A folded aluminium tray holds a tractor's battery and electrics. It is open at both ends, and this part closes one of them.

Datum: the middle of the floor's underside, at the tray's end.
- The tray is of 3 mm sheet. Its walls' outer faces lie 165.4 mm each side of the middle, and its top is 241 mm up.
- At the top, each wall bends outward into a level flange 30 mm wide, with a 7 mm radius on the tray's inner side.
- A foam gasket under the cover lies across flanges and ends, so the top must be level and closed at the bends.
- Three leads, up to 5 mm thick, leave in a grommet for a 22 mm hole in a 3 mm wall, 93 mm ahead of the middle and 22 mm up.
- The body's rail stands 20 mm beyond the tray's end.
- The battery does not touch this part.
- Twenty a year; both ends are alike.

With no load from the battery, this is a closing plate. It is laser-cut from 3 mm aluminium 5052-H32, the tray's thickness, so both sides of the weld heat alike and the grommet fits. It takes 3 of the 20 mm to the rail and leaves the leads room to cross.

Its outline follows the walls' outer faces, and it is set against the sheet's end and welded round the outside.

The top needs care. Where the walls bend out into flanges, the opening widens by 7 mm each side, and a plain rectangle would leave a leak path there. So the plate widens by 12 mm each side, at 45 degrees, starting 20 mm below the top. It then covers the whole bend and meets the flat flange, giving the gasket an unbroken line.

The 22 mm hole is cut in the same pass. The aluminium is left uncoated.

CAD program (build123d, mm):

```python
"""Tray end. Closes the tray; its origin lies at the middle of the floor's underside."""

from build123d import *

X = Vector(1, 0, 0)
Y = Vector(0, 1, 0)
WASHER = {6: (18, 6.4, 1.6), 8: (16, 8.4, 1.6), 10: (20, 10.5, 2)}  # outside, bore, thickness; ISO 7093 for M6, ISO 7089 for the others
POST, RAIL_HEIGHT = 40, 60
FRAME_BOTTOM = 204
RAIL_Z = FRAME_BOTTOM + RAIL_HEIGHT / 2
BEARER_Y = (236, 610, 1190)
GROMMET_HOLE = 22
RAIL_GROMMET_Y = 330
TRAY = 3
TRAY_HALF = 440
TRAY_FLOOR = FRAME_BOTTOM + 11
TRAY_TOP = 453
SHIM = WASHER[8][2]  # washers, chosen to suit, fill the gap between tray and bearers
TRAY_Y = (BEARER_Y[0] + POST / 2 + SHIM, BEARER_Y[1] - POST / 2 - SHIM)
TRAY_MID = sum(TRAY_Y) / 2
TRAY_END_PLANE = Plane((TRAY_HALF, TRAY_MID, TRAY_FLOOR - TRAY), x_dir=Y, z_dir=X)

half, height = TRAY_Y[1] - TRAY_MID, TRAY_TOP - TRAY_FLOOR + TRAY
edge = [(half, 0), (half, height - 20), (half + 12, height - 8), (half + 12, height)]
with BuildPart() as part:
    with BuildSketch():
        Polygon(*edge, *((-x, y) for x, y in edge[::-1]), align=None)
        with Locations((RAIL_GROMMET_Y - TRAY_MID, RAIL_Z - TRAY_END_PLANE.origin.Z)):
            Circle(GROMMET_HOLE / 2, mode=Mode.SUBTRACT)
    extrude(amount=TRAY)

result = part.part
```
